Two of the four rotors on a 25 g folding quadcopter turn anticlockwise seen from above; this is their propeller, 400,000 a year plus spares. Measure from the motor's front face, on its axis.

- Shaft: 0.8 mm, ending at z 4.5. The owner presses a spare on by hand, without tools or glue.
- Motor housing: top at z 0.7, radius 3.6.
- Body: a boss 14.7 mm away reaches z -1.2.
- Storage lid: z 8.
- Neighbours when folded: blades lie at the same height along the sides of a square. One neighbour's axis is 24.9 mm along your blade and 19.5 mm across it, the other's 19.5 mm along and 24.9 mm across; both have their blades at right angles to yours.

It should lift 12 g at 33,000 rpm for about 0.5 N·mm, and 6.3 g in a hover. Expect it to hit walls and fingers.

Folding sets the diameter. With a chord of 7.35 mm, a neighbour's blade leaves 24.9 - 3.7 = 21.2 mm, so I take a radius of 20.5 and keep 0.7 mm even to the line of its widest part. Two blades can lie along one side of the square; three can't.

PA6, injection moulded, bends at a wall where a stiffer plastic might snap. The blades are 0.4 mm thick at their edges and about 0.65 in the middle, and swell into the hub. The leading edge stands higher, by about 24° at a radius of 3.5 mm and 11° at the widest chord, since the outer part moves faster. Lift and torque remain to be tested.

The hub is 3.8 mm across. Its bore is 0.77 mm and grips the shaft over 3 mm, with a lead-in below. The floor of the bore meets the shaft's end, so a propeller pressed fully home always stands 0.5 mm clear of the housing. The grip stretches the bore 3.9% and may fade with refitting.

The model, in CadQuery:

```python
"""Propeller A. Heights count from the ground under the standing aircraft, so the motor's front face, the brief's z 0, lies at z 21.9 here."""

import cadquery as cq

MOTOR_FACE = 21.9
SHAFT_D, SHAFT_OUT = 0.8, 4.5
BLADE = [(1, 3.1, 1.8), (3.5, 4.1, 1.8), (6, 5.2, 1.75), (8.5, 6.4, 1.65), (11, 7.2, 1.5), (13.5, 7.35, 1.4), (15.7, 6.95, 1.25),
         (17.5, 6.05, 1.05), (18.9, 4.75, 0.8), (19.8, 3.35, 0.55), (20.3, 2, 0.3), (20.5, 0.9, 0.15)]
BLADE_Z, BLADE_T, BLADE_EDGE, CAMBER = 24.3, 0.65, 0.4, 0.035
ROOT_T = 1.3  # the blade swells into the hub
HUB_D, HUB_UNDER, HUB_TOP, HUB_EDGE = 3.8, 23.1, 27, 0.7
HUB_GRIP = 0.03  # the bore is so much under the shaft


def turned(profile):
    """A body of revolution about a vertical axis, from (radius, height) corners."""
    return cq.Workplane("XZ").polyline(profile).close().revolve(360, (0, 0), (0, 1))


def blade_line(chord, rise, edge=0.0, middle=0.0):
    """Trailing edge, middle and leading edge of a section's camber line, lifted by edge and middle."""
    return [(-chord / 2, BLADE_Z - rise / 2 + edge), (0, BLADE_Z + CAMBER * chord + middle), (chord / 2, BLADE_Z + rise / 2 + edge)]


def make_propeller_a():
    """Turns anticlockwise, seen from above."""
    sections = []
    for radius, chord, rise in BLADE:
        thick = ROOT_T if radius < HUB_D / 2 else BLADE_EDGE + (BLADE_T - BLADE_EDGE) * min(chord / BLADE[0][1], 1)
        upper, lower = (blade_line(chord, rise, way * BLADE_EDGE / 2, way * thick / 2) for way in (1, -1))
        section = (
            cq.Workplane("YZ", origin=(radius, 0, 0))
            .moveTo(*lower[0])
            .threePointArc(lower[1], lower[2])
            .lineTo(*upper[2])
            .threePointArc(upper[1], upper[0])
            .close()
        )
        sections.append(section.val())
    blade = cq.Workplane(obj=cq.Solid.makeLoft(sections))

    propeller = (
        cq.Workplane("XY", origin=(0, 0, HUB_UNDER))
        .circle(HUB_D / 2)
        .extrude(HUB_TOP - HUB_UNDER)
        .faces(">Z")
        .edges()
        .fillet(HUB_EDGE)
        .union(blade)
        .union(blade.rotate((0, 0, 0), (0, 0, 1), 180))
    )
    bore_r = (SHAFT_D - HUB_GRIP) / 2  # pressed on until the shaft meets the floor of the bore
    bore = turned([(0, HUB_UNDER), (bore_r + 0.2, HUB_UNDER), (bore_r, HUB_UNDER + 0.3), (bore_r, MOTOR_FACE + SHAFT_OUT), (0, MOTOR_FACE + SHAFT_OUT)])
    return propeller.cut(bore)


result = make_propeller_a()
```
